If the oven's window ever breaks, nothing may reach the person watching through it. The window is toughened glass, 15 mm thick, with 11 kN of air pressing on it at full vacuum. We want a clear guard in front, on the outer face of the steel door.

Take the centre of the door's opening as datum. The opening is 270 mm square with 12 mm corner radii. Four M4 threads, none proud of the door's face, sit at ±145 mm both ways. The glass lies 21.5 mm behind that face. Nuts stand proud of the door further out, so keep within a 350 mm square.

The goods must stay visible over the whole opening. Allow for 80 °C at the guard, in a 25 °C room; that temperature is still to be tested, and so is the holding of fragments. Volume is 300 a year.

Polycarbonate is the choice because it is clear, dents where acrylic would shatter, and keeps most of its strength at 80 °C. The shield is a flat 5 mm sheet, cut on a router with four through holes. At 300 a year that needs no forming tool. The 5 mm is my thickness for the breakage test, which has to confirm it.

The sheet is 314 mm square, so it laps the door by 22 mm on every side of the opening. Its 12 mm corner radii are centred on the screw holes, which leaves 9 mm of material round the outside of each.

The holes are 6 mm for M4 screws, because polycarbonate grows far more than steel. Each hole lies 205 mm from the centre, so a 55 K rise of both moves it 205 x (65 - 12)e-6 x 55 = 0.6 mm against the door. The holes allow 1 mm. With 5 mm holes there would be only 0.5 mm, and the sheet would push against its screws and bow.

The part in build123d (millimetres):

```python
"""Shield."""

from build123d import *

SHIELD = 314
SHIELD_T = 5
SHIELD_R = 12
SHIELD_SCREW = 145
SHIELD_HOLE = 6
SUB, SIDES = Mode.SUBTRACT, (-1, 1)


def corners(a, b=None):
    return [(i * a, j * (b or a)) for i in SIDES for j in SIDES]


def rod(d, z0, z1, mode=Mode.ADD):
    with Locations((0, 0, (z0 + z1) / 2)):
        Cylinder(d / 2, abs(z1 - z0), mode=mode)


def holes(plane, points, d, reach=5):
    with Locations(plane), Locations(*points):
        rod(d, -reach, reach, SUB)


with BuildPart() as p:
    with BuildSketch():
        RectangleRounded(SHIELD, SHIELD, SHIELD_R)
    extrude(amount=SHIELD_T)
    holes(Plane.XY, corners(SHIELD_SCREW), SHIELD_HOLE, SHIELD_T)

result = p.part
```
